Each jaw of an underwater claw is a 22 mm thick plastic piece with a driving arm, 4 mm thick, on one side. It needs a second support on the other side, so that it does not twist off its pivot.

Measured from the pivot's centre, x toward the tips and y toward the claw's axis: three M4 screws come through arm and jaw at (20, 1), (37.5, 2) and (53, 3), and stand out 4 mm on this side. They have to end in a thread. The pivot is an 8 mm steel pin with room for 4.6 mm beyond the jaw.

In the same plane the other jaw's arm swings past the pivot; its round end comes within 7.6 mm of the centre. A wedged find can pull the jaw with 200 N. Fresh water and grit. Two per claw make 80 a year.

The pin leaves 4.6 mm and the screws stand out 4, so the part is a flat 4 mm plate. In that thickness an M4 thread needs metal. I take 316 stainless, which does not rust in fresh water, and laser-cut it; the pivot hole is then reamed to 8 mm and the screw holes are tapped in a jig. With threads here, the jaw needs no loose nuts.

The pivot end has 7 mm radius. That leaves 0.6 mm to the other jaw's arm as it swings past, and 3 mm of metal round the pin. An end of 8 mm radius would hit it.

From there the outline tapers in straight lines to 5 mm radius round the last screw, which also keeps 3 mm of metal round its hole. All three screws lie on one nearly straight line, so a plain lever shape covers them.

The model, in OpenSCAD:

```openscad
// Cheek. The origin lies on the claw's axis, so the pivot's centre is at (0, -15); x and y point as in the brief.

$fn = 96;

PIVOT_H = 15;
PIN_HOLE = 8;
SCREW_HOLE = 4;
CRANK_T = 4;
CHEEK_R = 7;
CRANK_TIP_R = 5;
JAW_PIVOT = [0, -PIVOT_H];
JAW_SCREWS = [[20, -14], [37.5, -13], [53, -12]];
eps = 0.01;

// An arm from a round hub to a smaller round end.
module lever(hub, hub_r, end, end_r) {
    hull() {
        translate(hub) circle(hub_r);
        translate(end) circle(end_r);
    }
}

module hole(centre, d) {
    translate([centre[0], centre[1], -eps])
        cylinder(d = d, h = CRANK_T + 2 * eps);
}

module cheek() {
    difference() {
        linear_extrude(CRANK_T)
            lever(JAW_PIVOT, CHEEK_R, JAW_SCREWS[len(JAW_SCREWS) - 1], CRANK_TIP_R);
        hole(JAW_PIVOT, PIN_HOLE);
        for (screw = JAW_SCREWS)
            hole(screw, SCREW_HOLE);
    }
}

cheek();
```
